At the front of a 151 g racing quadcopter, this part holds the camera and takes the first blow in a crash. Measured from the centre of the base plate's top face, it mounts on two knurled standoffs, 3.5 mm across and 16 mm high, 7.6 mm either side at 19 mm ahead; behind it are the front edges of the 2 mm plate and the shell at 21.7 mm, the battery pouch under the plate at 21.8 mm, and the front corner of a 32 mm square board turned 45°, 3 to 4.2 mm up, while the floor is 24.9 mm below. The shell is 21 mm wide inside at the plate, and the board's front post, an M2 screw with nuts 4 mm across flats, stands 14 mm high on the centre line, 18 mm ahead. The camera is 14 mm square, reaches 6 mm behind its M2 side-screw axis and 9 mm ahead, has a 9.5 mm lens, must tilt between 30° and 50° and hold its setting, and sends a lead back to the board; 2,000 noses are needed a year.

TPU absorbs the blow and grips both standoffs and camera, and it is injection moulded. Two solid blocks close round the standoffs over their full 16 mm, with 3.3 mm bores that squeeze the 3.5 mm knurl. They are cut away below to clear the board's corner.

The face slopes at 48°, so the lens looks out nearly square to it. At 30° of tilt the lens edge reaches 6.4 mm below the pivot along the face, and the 12.6 × 17 mm opening extends 7.0 mm. A raised rim, 3.7 mm high, guards the lens. The glass stands up to 2.6 mm above the face, and at 30° of tilt the lens's upper edge stands 3.3 mm above it. A rim of 1.8 mm would leave that edge 1.5 mm proud, and one of 3 mm still 0.3 mm, so a flat blow would land on the lens; at 3.7 mm the rim meets it first, with 0.4 mm to spare. Before the nose is made, the picture must be checked for the rim's edge at 30° of tilt.

The camera bay slants down and aft, so the camera goes in from below, under the blocks. This is done before the nose is mounted, because the plate and pouch then stand in the way. Its cheeks are slightly closer than 14 mm, and the side screws squeeze them on the case to hold the tilt. Two lugs stop it at 59°. A gap between the blocks passes the lead and air.

CAD program (FreeCAD, mm):

```python
"""Nose."""

import math
import FreeCAD as App
import Part
from FreeCAD import Vector

DRAFT = 1
SQUEEZE = 0.2  # of TPU: on each side of the camera, and off the diameter of the standoffs' bores
M2_CLEAR = 2.2
HEAD_ROOM = 3.9
STANDOFF_D = 3.5
STANDOFF_H = 16
SLEEVE_BORE = STANDOFF_D - SQUEEZE  # TPU sleeves grip the knurl
FRONT_X, FRONT_Y = 7.6, -19
FRONT_STANDOFFS = [(FRONT_X, FRONT_Y), (-FRONT_X, FRONT_Y)]
PLATE_T = 2
FRONT = -21.7
FACE_SLOPE, TIP_Y, TIP_Z = 48, -44.5, -2.8
FACE = App.Placement(Vector(0, TIP_Y, TIP_Z), App.Rotation(Vector(1, 0, 0), FACE_SLOPE))  # y runs up the face, z out of it
FACE_OUTLINE = [(9.3, 0), (11.2, 21), (7.9, 30.6), (0, 33.6)]  # half width, and distance up the face
NOSE_BACK = FRONT - 0.2
CHIN_HALF, CHIN_Y, CHIN_Z = 9.4, -31.2, -19.8
CHIN_LAND = 1  # blunts the edge where the mould parts
WAIST_Z = 0.5
NOSE_BACK_CORNERS = [(9.9, -10), (11.4, WAIST_Z), (11.5, 13), (10.4, 17.4)]  # half width and height
NOSE_SLEEVE_OUT, NOSE_SLEEVE_BACK, NOSE_SLEEVE_R = 10.4, -15.8, 2
BOARD_ROOM, BOARD_HEADROOM = 0.55, 1  # between the sleeves and the board
LENS_W, LENS_L, LENS_U, LENS_R = 12.6, 17, 11.3, 5.2
RIM_W, RIM_H, RIM_RAMP = 1.6, 3.7, 16.5  # the rim stands higher than the lens's edge at every tilt
FACE_T, CHEEK_GAP, BAY_SLOPE, BAY_ROOF, BAY_L, LOFT_W, LOFT_TOP = 1.5, 14, 51, 9, 40, 9.6, 17  # 14 mm camera bay
LUG_W, LUG_CLEAR, LUG_REACH = 3, 7.7, 8.5  # the camera's upper stop, from its pivot
PIVOT_U, PIVOT_DEPTH, CHEEK_SEAT = 9.8, 6.4, 10.2
PIVOT = FACE.multVec(Vector(0, PIVOT_U, -PIVOT_DEPTH))
BAY_SIN, BAY_COS = math.sin(math.radians(BAY_SLOPE)), math.cos(math.radians(BAY_SLOPE))
BAY = App.Placement(PIVOT, App.Rotation(Vector(-1, 0, 0), Vector(0, BAY_SIN, BAY_COS), Vector(0, BAY_COS, -BAY_SIN), "ZXY"))  # z runs down the bay, y toward its roof
BOARD_SIDE = 32
BOARD_T = 1.2
BOARD_Z = 3
BOARD_TOP = BOARD_Z + BOARD_T
TILT_MAX = 59


def mirrored(half):
    """A closed outline from its +x half."""
    return half + [(-x, *rest) for x, *rest in reversed(half) if x]


def across_spine(y):
    """A plane across the spine, with z aft and y up."""
    return App.Placement(Vector(0, y, 0), App.Rotation(Vector(-1, 0, 0), Vector(0, 0, 1), Vector(0, 1, 0), "ZXY"))


def offset(plane, distance):
    return plane * App.Placement(Vector(0, 0, distance), App.Rotation())


def placed(shape, plane):
    return shape.transformed(plane.toMatrix())


def below(shape, plane):
    """The part of the shape on the plane's -z side."""
    return shape.cut(placed(Part.makeBox(200, 200, 100, Vector(-100, -100, 0)), plane))


def outline(corners, radii, grow, z):
    """A convex counterclockwise outline with rounded corners, grown outward."""
    points = [Vector(x, y, z) for x, y in corners]
    bends = []
    for i, point in enumerate(points):
        u = (point - points[i - 1]).normalize()
        v = (points[(i + 1) % len(points)] - point).normalize()
        out_u, out_v = Vector(u.y, -u.x, 0), Vector(v.y, -v.x, 0)
        bisector = out_u + out_v
        corner = point + bisector * (grow / (1 + out_u.dot(out_v)))
        if radii[i]:
            r = radii[i] + grow
            setback = r * math.tan(u.getAngle(v) / 2)
            start, end = corner - u * setback, corner + v * setback
            middle = start - out_u * r + bisector.normalize() * r
            bends.append((start, middle, end))
        else:
            bends.append((corner,))
    edges = []
    for i, bend in enumerate(bends):
        edges.append(Part.LineSegment(bends[i - 1][-1], bend[0]).toShape())
        if len(bend) == 3:
            edges.append(Part.Arc(*bend).toShape())
    return Part.Wire(edges)


def tapered(corners, height, taper, radii=(0, 0, 0, 0)):
    """A drafted prism on XY. It narrows upward where the taper is positive."""
    grow = -height * math.tan(math.radians(taper))
    return Part.makeLoft([outline(corners, radii, 0, 0), outline(corners, radii, grow, height)], True, True)


def convex_hull(points):
    """The convex solid round the points."""
    tolerance = 1e-6
    seen, faces = set(), []
    count = len(points)
    for i in range(count):
        for j in range(i + 1, count):
            for k in range(j + 1, count):
                normal = (points[j] - points[i]).cross(points[k] - points[i])
                if normal.Length < tolerance:
                    continue
                normal.normalize()
                heights = [(p - points[i]).dot(normal) for p in points]
                if min(heights) < -tolerance and max(heights) > tolerance:
                    continue
                flat = tuple(n for n, h in enumerate(heights) if abs(h) < tolerance)
                if flat in seen:
                    continue
                seen.add(flat)
                ring = [points[n] for n in flat]
                centre = Vector()
                for p in ring:
                    centre = centre + p * (1 / len(ring))
                u = (ring[0] - centre).normalize()
                v = normal.cross(u)
                ring.sort(key=lambda p: math.atan2((p - centre).dot(v), (p - centre).dot(u)))
                faces.append(Part.Face(Part.makePolygon(ring + [ring[0]])))
    shell = Part.makeShell(faces)
    shell.sewShape()
    return Part.makeSolid(shell)


def nose_hull():
    """The faceted wedge ahead of the shell."""
    corners = [tuple(FACE.multVec(Vector(half, u, 0))) for half, u in FACE_OUTLINE]
    corners += [(CHIN_HALF, CHIN_Y, CHIN_Z), (CHIN_HALF - 0.05, CHIN_Y + CHIN_LAND, CHIN_Z)]
    corners += [(half, NOSE_BACK, z) for half, z in NOSE_BACK_CORNERS]
    return convex_hull([Vector(*corner) for corner in mirrored(corners)])


def nose_bay():
    """The camera bay. It opens down and aft, under the sleeves, and the camera goes in that way"""
    chin = App.Placement(Vector(0, TIP_Y, TIP_Z), App.Rotation(Vector(0, 0, 1), Vector(0, CHIN_Z - TIP_Z, TIP_Y - CHIN_Y)))
    half = CHEEK_GAP / 2 - SQUEEZE
    # at full tilt the underside of the camera's case lands on the lugs
    lug = tapered(
        [(half - LUG_W, -LUG_CLEAR), (half - LUG_W, -2 * BAY_ROOF), (CHEEK_GAP, -2 * BAY_ROOF), (CHEEK_GAP, -LUG_CLEAR)],
        BAY_ROOF + LUG_REACH,
        DRAFT / 2,
    )
    lug = placed(lug, offset(BAY, -BAY_ROOF))
    tilted = App.Placement(PIVOT, App.Rotation(Vector(1, 0, 0), -TILT_MAX))
    lug = below(lug, offset(tilted, -CHEEK_GAP / 2))
    bay = tapered(mirrored([(half, -2 * BAY_ROOF), (half, BAY_ROOF)]), BAY_L, -DRAFT / 2)
    bay = placed(bay, offset(BAY, -BAY_ROOF))
    for wall in (FACE, chin):
        bay = below(bay, offset(wall, -FACE_T))
    return bay.cut(lug).cut(lug.mirror(Vector(0, 0, 0), Vector(1, 0, 0)))


def nose_loft():
    """The way for the camera's lead and for cooling air, between the sleeves"""
    way = tapered(mirrored([(LOFT_W / 2, -PLATE_T), (LOFT_W / 2, LOFT_TOP)]), NOSE_SLEEVE_BACK + 1 - PIVOT.y, -DRAFT / 2)
    return below(placed(way, across_spine(PIVOT.y)), offset(FACE, -FACE_T))


def lens_opening():
    corners = mirrored([(LENS_W / 2, LENS_U - LENS_L / 2), (LENS_W / 2, LENS_U + LENS_L / 2)])
    opening = tapered(corners, FACE_T + RIM_H, -DRAFT, [LENS_R] * 4)
    return placed(opening, offset(FACE, -FACE_T))


def nose_sleeves():
    """Two blocks that close round the front standoffs over their whole height."""
    block = mirrored([(NOSE_SLEEVE_OUT, NOSE_BACK - 1), (NOSE_SLEEVE_OUT - 0.05, NOSE_SLEEVE_BACK)])
    sleeves = tapered(block, STANDOFF_H, DRAFT, (0, NOSE_SLEEVE_R, NOSE_SLEEVE_R, 0))
    # room for the board's front corner
    side = BOARD_SIDE + 2 * BOARD_ROOM
    room = Part.makeBox(side, side, BOARD_TOP + BOARD_HEADROOM, Vector(-side / 2, -side / 2, 0))
    room.rotate(Vector(0, 0, 0), Vector(0, 0, 1), 45)
    return sleeves.cut(room)


def nose_body():
    """The nose without the holes that the mould's slides form."""
    top = LENS_U + LENS_L / 2 + RIM_W
    half = LENS_W / 2 + RIM_W
    rim = tapered(mirrored([(half, LENS_U - LENS_L / 2 - RIM_W), (half, top)]), RIM_H, 5, [LENS_R + RIM_W] * 4)
    # the rim runs out toward the top
    ramp = [(RIM_RAMP, RIM_H), (top, 0.3), (top + 1, 0.3), (top + 1, RIM_H), (RIM_RAMP, RIM_H)]
    ramp = Part.Face(Part.makePolygon([Vector(-LENS_W, u, h) for u, h in ramp]))
    rim = placed(rim.cut(ramp.extrude(Vector(2 * LENS_W, 0, 0))), FACE)
    nose = nose_hull().fuse(nose_sleeves()).removeSplitter()
    nose = nose.fuse(rim).removeSplitter()
    for room in (nose_bay(), nose_loft(), lens_opening()):
        nose = nose.cut(room)
    return nose


def cheek_pin(side):
    """The hole and the seat for one camera screw."""
    seat = Vector(side * CHEEK_SEAT, PIVOT.y, PIVOT.z)
    hole = Part.makeCylinder(M2_CLEAR / 2, CHEEK_SEAT - CHEEK_GAP / 2 + 0.5, seat, Vector(-side, 0, 0))
    head = Part.makeCylinder(HEAD_ROOM / 2, 2, seat, Vector(side, 0, 0))
    return hole.fuse(head)


nose = nose_body()
for x, y in FRONT_STANDOFFS:
    nose = nose.cut(Part.makeCylinder(SLEEVE_BORE / 2, STANDOFF_H, Vector(x, y, 0)))
for side in (1, -1):
    nose = nose.cut(cheek_pin(side))

result = nose.removeSplitter()
Part.show(result)
```
